Two square aluminium tubes run aft under the deck of an underwater drone. Each hangs from two M5 screws that pass right through it, and tightening them would squash the tube. This part goes inside to prevent that.

- Tube: 25 mm square outside, 2 mm wall, so 21 mm square inside, with an open front end.
- Screws: upright, on the tube's centre line, 15 and 55 mm from its front end.
- Clamping force: up to 3 kN a screw, under a head 9.5 mm across.
- It must push in by hand from the front.
- The tube floods with sea water.
- 20 a year.

The tube's 2 mm wall spans 21 mm, and a screw would dish it before it clamped. A solid block under the wall takes the force in compression instead. If the load spreads through the wall to 13.5 mm across, it bears on about 117 mm² round the hole, or 26 MPa at 3 kN. Solid PA12 stands that, and it doesn't corrode against aluminium in a flooded tube.

I make it 20.5 mm wide, which leaves 0.5 mm across for a sintered surface to slide in. With the same play in its height, the wall would have to flex by half a millimetre before it bears, and it can't: taken as a strip 2 mm thick, simply supported over 21 mm, it reaches the 170 MPa yield of 6063-T6 at 170 × 21² / (6 × 69,000 × 2) = 0.09 mm. The screws would dish the tube for good. So I make the block 22 mm high, to be sanded down at top and bottom to its own tube until it just pushes in by hand, with no more than 0.05 mm of play. I round its long edges to 2.5 mm, so that enough of the round is left after sanding to clear the tube's inner corners. One block of 65 mm serves both screws: it starts flush with the tube's end and runs 10 mm past the second one. The 5.8 mm holes give the screws some room if the block isn't pushed fully home.

The part in CadQuery (millimetres):

```python
"""Lower rail core. x runs forward along the tube's centre line, with the tube's front end at x = -270; z is up."""

import cadquery as cq

FRAME_HOLE = 5.8
PRINT_PLAY = 0.5  # across a slip fit in sintered nylon
SAND_OFF = 1  # extra height, sanded off at top and bottom to fit the block's own tube with 0.05 play at most
RAIL_WALL = 2
LOW_RAIL_X1 = -270
LOW_RAIL_W = 25
LOW_RAIL_SCREWS = (-325, -285)


def rail_core(x0, x1, w, h):
    """Fills a rail's front end, so that the bolts don't crush it."""
    return (
        cq.Workplane("YZ")
        .workplane(offset=x0)
        .rect(w - 2 * RAIL_WALL - PRINT_PLAY, h - 2 * RAIL_WALL + SAND_OFF)
        .extrude(x1 - x0)
        .edges("|X")
        .fillet(2.5)
    )


holes = (
    cq.Workplane("XY")
    .pushPoints([(x, 0) for x in LOW_RAIL_SCREWS])
    .circle(FRAME_HOLE / 2)
    .extrude(LOW_RAIL_W, both=True)
)

result = rail_core(LOW_RAIL_SCREWS[0] - 10, LOW_RAIL_X1, LOW_RAIL_W, LOW_RAIL_W).cut(holes)
```
